A shutter must hide a wafer from the coating sources below it, then swing aside. This is the moving shield.

- The wafer is Ø76.2 and faces down. The shield's upper face lies 8 below it.
- At the wafer's nearest edge, coating arrives at up to 35° from the vertical.
- The pivot is an upright Ø6 shaft, 80.3 from the wafer's centre, with a flat 2.4 from its axis.
- A 304L clamp hub sits on the shield's upper face: 12 wide, reaching 12 behind the shaft and 24 toward the wafer. It is slit from its rear end to 10 past the shaft's axis. The shield is joined to it.
- It swings 85° in 0.3 s, driven by 0.15 N m. The chamber's wall is 186 from the wafer's centre.
- Vacuum, radiant heat, film build-up; it is replaced at service.
- 20 a year, plus spares.

Slanting coating decides the size. With the lower face 9 below the wafer, the shield must reach 9 × tan 35° = 6.3 past the edge. A disc of Ø96 reaches 9.9.

Open, the disc's centre is 2 × 80.3 × sin 42.5° = 108.5 from the wafer's. Its near edge is then at 60.5, clear of the wafer, and its far edge at 156.5, clear of the wall.

An arm 16 wide joins disc and pivot; it shows 2 on each side of the hub, which gives room for the weld. The weld keeps to the hub's last 14, beyond the slit, so that the hub can still close on the shaft. The pivot hole is flatted like the shaft, so the shield is set at the right angle before the hub grips.

The sheet is 304L, 1 mm thick. The whole shield weighs about 63 g, so it starts and stops easily, and only some 8 mm of arm lies free between hub and disc. It is one flat laser-cut outline, quick to replace when film has built up.

The part in build123d (millimetres):

```python
"""Substrate blade. The origin lies on the shaft's axis, in the upper face; x runs to the disc's centre, which lies under the wafer's when shut."""

import math
from build123d import *

SHUTTER_SHAFT_D = 6
SHAFT_FLAT = 2.4
BLADE_T = 1
SUBSTRATE_SHUTTER_AT = (76, 26)
SUBSTRATE_BLADE_D = 96
CENTRE = ((0, 0),)
CUT = Mode.SUBTRACT


def sketch_plane(axis, level):
    """The sketch's coordinates are (y, z) along "x", (x, z) along "y" and (x, y) along "z"; axis may be a plane."""
    if isinstance(axis, Plane):
        return axis.offset(level), axis.z_dir
    return {"x": (Plane.YZ.offset(level), (1, 0, 0)), "y": (Plane.XZ.offset(-level), (0, 1, 0)), "z": (Plane.XY.offset(level), (0, 0, 1))}[axis]


def boss(d, start, end, at=CENTRE, axis="z", mode=Mode.ADD, bore=0):
    plane, way = sketch_plane(axis, start)
    with BuildSketch(plane) as sketch:
        with Locations(*at):
            Circle(d / 2)
            if bore:
                Circle(bore / 2, mode=CUT)
    extrude(sketch.sketch, amount=end - start, dir=way, mode=mode)


def slot(a, b, width, start, end, axis="z", mode=CUT):
    plane, way = sketch_plane(axis, start)
    with BuildSketch(plane) as sketch:
        SlotCenterPoint(((a[0] + b[0]) / 2, (a[1] + b[1]) / 2), b, width)
    extrude(sketch.sketch, amount=end - start, dir=way, mode=mode)


def flatted_hole(start, end, d=SHUTTER_SHAFT_D, flat=SHAFT_FLAT):
    with BuildSketch(Plane.XY.offset(start)) as sketch:
        Circle(d / 2 + 0.05)
        with Locations((flat + 1.05, 0)):
            Rectangle(2, 8, mode=CUT)
    extrude(sketch.sketch, amount=end - start, mode=CUT)


with BuildPart() as piece:
    middle = (math.hypot(*SUBSTRATE_SHUTTER_AT), 0)
    slot((0, 0), middle, 16, -BLADE_T, 0, mode=Mode.ADD)
    boss(SUBSTRATE_BLADE_D, -BLADE_T, 0, [middle])
    flatted_hole(-BLADE_T, 0)

result = piece.part
```
